Design the removable back of a robot's forearm, which a teacher takes off to reach the servo and its plugs. It closes a moulded front half, and the plane between them is the datum, with distances along the arm taken from the elbow axis. The front half's edge is 75 mm wide at 0, 60 at 60 and 65 at 120, with round ends, and has a tongue 1.3 mm inside its surface, 1.18 thick and 2 high. It offers pilots for 2.9 mm tapping screws at 60, 22.5 mm to each side. Two M3 standoffs from the metal frame end 15 mm behind the datum, at -24.5 and 139 on the centre line. The servo reaches 17 mm behind it, 14 to each side, from 86 to 132. The frame carries the arm's loads. 1,200 a year.

Only knocks and screw forces reach this cover, so a PC-ABS moulding with a 2.5 mm wall will do. Its outside continues the front half's outline as a body of revolution, which leaves ample room round the servo's corners: they lie 22 mm from the centre line, and the wall's inside is nowhere nearer than 27.

All four screws go in from behind, along the direction of draw, so plain pins in the cavity form their recesses. Each boss is 9.4 mm across round a 6.2 mm recess, with a 3 mm floor under the head. The two side bosses stand on the datum and merge with the wall from just under 4 mm behind it, which ties them; the 1.5 mm ribs there fill only a gap of 0.1 mm. The two end bosses stop 15 mm behind it, on the standoffs, so tightening presses plastic onto metal and doesn't bend the wall.

Round the edge, an outer skin of 1.2 mm and a 2.2 mm deep step take in the tongue with 0.1 mm to spare sideways.

CAD program (build123d, mm):

```python
"""Forearm cover."""

import functools
import math
from collections import namedtuple
from build123d import *

FORE_L = 120
FORE_OFFSET = 86.8  # forearm's centre line to the upper arm's
CLEAR = {2: 2.4, 2.5: 2.9, 3: 3.4, 4: 4.5, 5: 5.5, 6: 6.6}
HOUSING_PCD = 49
FORE_FACE = 15
STANDOFF_R, SMALL_STANDOFF_R = HOUSING_PCD / 2, 19
STANDOFF_L = 30
WALL, DRAFT, END_DRAFT = 2.5, 1, 0.6
SEAM, BLEND = 0.8, 5
TONGUE_IN = 1.3
TONGUE_H = 2
WELL_D = 6.2
WELL_BOSS_D = 9.4
WELL_FLOOR = 3
RIB_T = 1.5
BALL_R, COLLAR_R, COLLAR_H = 37.5, 36.2, 44
J4_R = 31
J4_COLLAR_H = 41
Skin = namedtuple("Skin", "rows start end collars")
FORE = Skin(((0, BALL_R), (FORE_L / 2, 30), (FORE_L, 32.5)), "dome", "dome", ((0, COLLAR_R, FORE_OFFSET - COLLAR_H - SEAM, False), (FORE_L, J4_R, J4_COLLAR_H, True)))
HEAD_EDGE = 2
HEAD_CROWN = 1.5
FORE_SCREWS = [(FORE_L / 2, y) for y in (-22.5, 22.5)]


def slope(degrees):
    return math.tan(math.radians(degrees))


def turned(*outline):
    """A solid turned about Z from (radius, z) corners; a third number chamfers that corner."""
    with BuildPart() as part:
        with BuildSketch(Plane.XZ) as section:
            Polygon(*[p[:2] for p in outline], align=None)
            for r, z, size in (p for p in outline if len(p) > 2):
                chamfer(section.vertices().sort_by_distance((r, z, 0))[0], size)
        revolve(axis=Axis.Z)
    return part.part


def post(d, z0, z1, grow=0.5):
    """A moulded post or core pin, d across at z0, that grows toward z1 by its draft."""
    return turned((0, z0), (d / 2, z0), (d / 2 + abs(z1 - z0) * slope(grow), z1), (0, z1))


def block(x0, x1, y0, y1, z0, z1, grow=0):
    """A rectangular rib or pocket that starts at z0 and grows toward z1 by its draft."""
    with BuildPart() as part:
        for z, more in ((z0, 0), (z1, 2 * abs(z1 - z0) * slope(grow))):
            with BuildSketch(Plane(((x0 + x1) / 2, (y0 + y1) / 2, z))):
                Rectangle(abs(x1 - x0) + more, abs(y1 - y0) + more)
        if grow:
            loft(ruled=True)
        else:
            extrude(part.pending_faces[0], z1 - z0, dir=(0, 0, 1))
    return part.part


def half_outline(skin, inset):
    """One side of a link's outline, so far inside its surface; an inner one runs past an open end."""
    rows = [(x, r - inset) for x, r in skin.rows]
    with BuildSketch() as outline:
        with BuildLine():
            tips = []
            for k, how, way in ((0, skin.start, -1), (-1, skin.end, 1)):
                x, r = rows[k]
                if how == "dome":
                    tips.append((x + way * r, 0))
                    RadiusArc(rows[k], tips[-1], way * r)
                elif how == "open":
                    rows[k] = (x + way * inset, r)
                    tips.append((rows[k][0], 0))
                    Line(rows[k], tips[-1])
                else:
                    top = x + way * (HEAD_EDGE - HEAD_CROWN - inset)
                    rows[k] = (top - way * HEAD_EDGE, r)
                    tips.append((top + way * HEAD_CROWN, 0))
                    RadiusArc(rows[k], (top, r - HEAD_EDGE), way * HEAD_EDGE)
                    Line((top, r - HEAD_EDGE), tips[-1])
            if len({r for _, r in rows}) > 1:
                Spline(rows, tangents=((1, 0), (1, 0)))
            else:
                Line(*rows)
            Line(*tips)
        make_face()
    return outline.sketch


@functools.cache
def skin_of(skin, inset=0, side=1):
    """A link's body on the collars' side (1), on the cover's side (-1) or all round (0)."""
    with BuildPart() as body:
        revolve(half_outline(skin, inset), Axis.X, 180 * side or 360)
        if side >= 0:
            spine, collars = body.part, []
            for x, r, high, lipped in skin.collars:
                top = high + (inset and (-inset if lipped else 1))
                cone = post(2 * (r - inset + (high - top) * slope(DRAFT)), top, 0, DRAFT)
                collars.append(cone.moved(Location((x, 0, 0), (0, 0, 0 if x else 180))))
            add(spine + collars, mode=Mode.REPLACE)
            fillet([e for e in new_edges(spine, *collars, combined=body.part) if e.geom_type != GeomType.LINE and 1 < e.center().Z < BALL_R], BLEND + inset)
    return body.part


def rim(skin, inset, depth, short):
    """The link's outline as a slab under the parting, which stops so far short of an open end."""
    first, last = skin.rows[0][0], skin.rows[-1][0]
    with BuildPart() as slab:
        with BuildSketch():
            add(half_outline(skin, inset))
            mirror(about=Plane.XZ)
        extrude(amount=depth, dir=(0, 0, -1))
        add(block(first + (short if skin.start == "open" else -2 * BALL_R), last + 2 * BALL_R, -2 * BALL_R, 2 * BALL_R, -5, 5), mode=Mode.INTERSECT)
    return slab.part


def end_draft(x, way):
    """What lies beyond an open end that faces that way along X; the end leans back from the parting."""
    back = x - way * 2 * BALL_R * slope(END_DRAFT)
    with BuildPart() as beyond:
        with BuildSketch(Plane.XZ):
            Polygon((x, 0), (back, 2 * BALL_R), (x + way * WALL, 2 * BALL_R), (x + way * WALL, -2 * BALL_R), (back, -2 * BALL_R), align=None)
        extrude(amount=2 * BALL_R, both=True)
    return beyond.part


def screw_boss(y, way, d):
    """A boss at y that stands on the parting, tied to the wall beside it."""
    with BuildPart() as boss:
        with Locations((0, y)):
            add(post(d, 0, way * BALL_R, 0.6))
        add(block(-RIB_T / 2, RIB_T / 2, y, math.copysign(BALL_R, y), way * (TONGUE_H + 1), way * BALL_R, 0.6))
    return boss.part


def screw_well(z):
    """The recess of a screw whose boss ends at z, open to the outside of a cover."""
    return turned((0, z + 1), (CLEAR[3] / 2, z + 1), (CLEAR[3] / 2, z - WELL_FLOOR), (WELL_D / 2, z - WELL_FLOOR), (WELL_D / 2 + 2 * BALL_R * slope(0.6), z - 2 * BALL_R), (0, z - 2 * BALL_R))


def cover_wells(screws, standoffs):
    return [screw_well(z).moved(Pos(x, y)) for x, y, z in [(x, y, 0) for x, y in screws] + [(x, 0, z) for x, z in standoffs]]


FORE_STANDOFFS = [(x, FORE_FACE - STANDOFF_L) for x in (-STANDOFF_R, FORE_L + SMALL_STANDOFF_R)]
skin = FORE
screws = FORE_SCREWS
standoffs = FORE_STANDOFFS
ribs = ()

with BuildPart() as cover:
    add(skin_of(skin, 0, -1))
    add(rim(skin, TONGUE_IN - 0.1, TONGUE_H + 0.2, 3.5), mode=Mode.SUBTRACT)
    add(skin_of(skin, WALL, -1), mode=Mode.SUBTRACT)
    if skin.start == "open":
        add(end_draft(skin.rows[0][0], -1), mode=Mode.SUBTRACT)
    with BuildPart(mode=Mode.PRIVATE) as inside:
        add([screw_boss(y, -1, WELL_BOSS_D).moved(Pos(x, 0)) for x, y in screws])
        add([post(WELL_BOSS_D, z, -BALL_R, 0.6).moved(Pos(x, 0)) for x, z in standoffs] + list(ribs))
        add(skin_of(skin, WALL / 2, -1), mode=Mode.INTERSECT)
    add(inside.part)
    add(cover_wells(screws, standoffs), mode=Mode.SUBTRACT)

result = cover.part
```
